As a robot drives under a trolley, something upright on its back must enter a fork on the trolley and hold it square. Heights count from the top of the 5 mm steel plate that carries this part. A lid with a 26 mm hole lies at up to 2 mm. The fork is 20 mm thick with its underside at 22 mm, and its throat is 24.6 mm wide. On the way in, the part passes under a beam at 72 mm. The fork pushes sideways with 570 N when the robot turns, and slides along the part at every docking. 150 a year, dry indoor use.

A plain round stud meets the fork in the same way whatever angle the trolley stands at. At 24 mm it has 0.3 mm of play each side in the throat and 1 mm in the lid's hole.

It is turned from S355 bar, which welds well, and is 41 mm long. The lowest 5 mm stand in the plate and are welded there from below, as a bead on top would lift the lid. The top is at 36 mm, so it overlaps the fork by 14 mm and leaves 36 mm under the beam.

The push acts about 29 mm above the plate: 570 × 29 / 1,357 mm³ = 12 MPa, so a solid stud has plenty in hand for docking knocks. A 2 mm chamfer on top keeps the rim from catching, and 1 mm at the foot helps it into the plate.

The model, in FreeCAD:

```python
"""Centring stud. Runs into the trolley's fork. z = 0 is its foot, 5 mm below the top of the plate; LID_Z, YOKE_Z and STUD_TOP count from the floor"""

import FreeCAD as App
import Part
from FreeCAD import Vector

PLATE = 5
LID_Z = 497
YOKE_Z = LID_Z - PLATE
STUD_TOP = 533
PEG_D = 24


r, top = PEG_D / 2, STUD_TOP - YOKE_Z
part = Part.makeCylinder(r, top, Vector(0, 0, 0))
part = part.makeChamfer(1, [e for e in part.Edges if e.CenterOfMass.z < 0.01])
part = part.makeChamfer(2, [e for e in part.Edges if e.CenterOfMass.z > top - 0.01])

result = part
Part.show(result)
```
